The small exciter rotor of an alternator has copper end turns standing out at both ends of its core. At speed they want to fly outward. A band round each end has to hold them.

Radii are from the shaft's axis, lengths outward from the core's end face.
- End turns: outer radius 114 mm, inner 86 mm, from 4 to 28 mm; the last 3 mm are rounded off.
- Slot wedges stick out by 3 mm, between radius 114 and 116 mm.
- The stator slides on over the rotor, so nothing may stand beyond radius 120 mm.
- Speed: 1,500 rpm, and 2,250 rpm as the design limit.
- The band lies in the exciter's alternating field and on enamelled wire. It must neither heat up nor conduct.
- It is fitted before the winding is cured with resin.

1,000 bands a year are wanted.

Steel wire would be strong enough, but it conducts and lies on live wire. Glass tape soaked in resin does neither. Wound on under tension, it follows the uneven copper and then cures together with the winding.

The load sets the section. If the end turns were solid copper, they would weigh 3.8 kg. At 2,250 rpm and a mean radius of 100 mm the pull in the band is 3.8 x 235.6² x 0.1 / 2π = 3.4 kN. The band is 18 mm wide and 2 mm thick, so it sees about 93 MPa. Wound glass carries several times that, and the real winding is lighter because it is part air and resin.

The 18 mm fit on the straight part of the end turns, between the wedges and the rounded edge. The outside is at radius 116 mm, 4 mm inside the limit for the stator.

CAD program (FreeCAD, mm):

```python
"""Exciter band. z = 0 is its edge nearest the core, 4 mm out from the core's end face; +z is outward."""

import FreeCAD as App
import Part
from FreeCAD import Vector

ARM_SLOT_R1 = 116
ARM_SLOT_CORNER = 2
ARM_BAND_W = 18
ARM_BAND_T = 2
ARM_COPPER_R = ARM_SLOT_R1 - ARM_SLOT_CORNER

bore = 2 * ARM_COPPER_R
d = 2 * (ARM_COPPER_R + ARM_BAND_T)
t = ARM_BAND_W

outer = Part.makeCylinder(d / 2, t)
inner = Part.makeCylinder(bore / 2, t)

result = outer.cut(inner)
Part.show(result)
```
